A lithium pack, 110 × 68 × 38 mm and 590 g, hangs under the deck of an indoor robot, and this part holds it there. Measured from the deck's underside and the pack's centre, the pack's top lies 4 mm down, against a foam pad that must be squeezed from 6 to 4 mm. Foam strips, 80 × 12 × 3 mm, go along both long sides and should be squeezed to 2 mm. M4 studs stand out of the deck 70 mm to either end and 20 mm to either side of the centre. The pack's wires leave over one long side, 15 mm below the deck. A circuit board's cover begins 44 mm to that side, and nothing may hang more than 60 mm below the deck. The robot drives over uneven floors, and the pack must not rattle. 1,000 a year.

To keep the pack from rattling, the part must press it up against the deck's foam by a set amount, so its height decides everything: 38 mm of pack, 4 mm of squeezed foam and 2 mm of floor make 44 mm. When the flanges meet the deck, the squeeze is right, whoever tightens the nuts.

It is folded from one blank of 2 mm 5052-H32 with six bends and powder-coated; 590 g asks for nothing stronger. Two end walls, 62 mm wide, rise to the deck and turn outwards into flanges with 4.5 mm holes for the studs. Inside they leave 2 mm at each end of the pack.

Each long side has only a tab, 90 mm long and 24 mm high. It stands 2 mm off the pack, which squeezes the 3 mm strips by a third, and it ends below the wires, so they pass over it. The corners stay open, which spares any welding. The outside of the tabs is 38 mm from the centre, 6 mm short of the board's cover.

The model, in build123d:

```python
"""Battery cradle. z = 0 is the underside of its floor, which faces down in the product"""

import math
from build123d import *

SHEET = 2
M4_CLEAR = 4.5
BATTERY = (110, 68, 38)
PAD_FITTED = 4
CRADLE_PLAY, CRADLE_W, CRADLE_FLANGE, CRADLE_TAB = 2, 62, 20, (90, 24)
CRADLE_H = BATTERY[2] + PAD_FITTED + SHEET
CRADLE_HALF = BATTERY[0] / 2 + 4
CRADLE_STUD = (CRADLE_HALF + 11, 20)


def tan(a):
    return math.tan(math.radians(a))


def four(x, y):
    return [(i * x, j * y) for i in (-1, 1) for j in (-1, 1)]


def both_sides(points):
    """An outline that is symmetric about its x = 0."""
    return [*points, *((-x, y) for x, y in reversed(points))]


def setback(angle, t=SHEET):
    return 2 * t * tan(angle / 2)


def panel(face, points, rounded=(), r=2, t=SHEET, own=()):
    """Adds a flat panel; the corners whose numbers are listed get a radius. own: pairs of a corner's number and a radius of its own."""
    with BuildSketch(mode=Mode.PRIVATE) as outline:
        with BuildLine():
            Polyline(points, close=True)
        make_face()
        if rounded:
            fillet([outline.vertices().sort_by_distance(points[i])[0] for i in rounded], r)
        for i, radius in own:
            fillet(outline.vertices().sort_by_distance(points[i])[0], radius)
    extrude(face * outline.sketch, t, dir=-face.z_dir)


def fold(face, a, b, angle, t=SHEET):
    """Adds a bend on the left of the edge a-b, inward if positive. Gives the next panel's face: x along the edge, y away from the bend."""
    a, b = face.from_local_coords(a), face.from_local_coords(b)
    along = (b - a).normalized()
    centre = a - face.z_dir * (2 * t if angle > 0 else -t)
    hinge = Axis(centre, -along if angle > 0 else along)
    with BuildSketch(Plane(a, along, along.cross(face.z_dir)), mode=Mode.PRIVATE) as section:
        Rectangle((b - a).length, t, align=(Align.MIN, Align.MAX))
    revolve(section.sketch, hinge, abs(angle))
    start = a + along * (face.origin - a).dot(along)
    return Plane(centre + (start - centre).rotate(Axis((0, 0, 0), hinge.direction), abs(angle)), along, face.z_dir.rotate(Axis((0, 0, 0), hinge.direction), abs(angle)))


def pierce(face, places, d):
    with BuildSketch(face, mode=Mode.PRIVATE) as holes:
        with Locations(*places):
            Circle(d / 2)
    extrude(holes.sketch, -SHEET, mode=Mode.SUBTRACT)


half, side = CRADLE_HALF - setback(90), BATTERY[1] / 2 + CRADLE_PLAY + SHEET - setback(90)
wall_h, tab_l, tab_h = CRADLE_H - setback(90) - setback(90), CRADLE_TAB[0] / 2, CRADLE_TAB[1] - setback(90)
w, reach = CRADLE_W / 2, CRADLE_FLANGE - SHEET
with BuildPart() as cradle:
    panel(Plane.XY, [(half, -w), (half, w), (tab_l, side), (-tab_l, side), (-half, w), (-half, -w), (-tab_l, -side), (tab_l, -side)])
    for s in (-1, 1):
        tab = fold(Plane.XY, (-s * tab_l, s * side), (s * tab_l, s * side), 90)
        panel(tab, both_sides([(tab_l, 0), (tab_l, tab_h)]), (1, 2), 4)
        wall = fold(Plane.XY, (s * half, s * w), (s * half, -s * w), 90)
        panel(wall, both_sides([(w, 0), (w, wall_h)]))
        flange = fold(wall, (-w, wall_h), (w, wall_h), -90)
        panel(flange, both_sides([(w, 0), (w, reach)]), (1, 2), 4)
    pierce(Plane.XY.offset(SHEET - CRADLE_H), four(*CRADLE_STUD), M4_CLEAR)

result = cradle.part
```
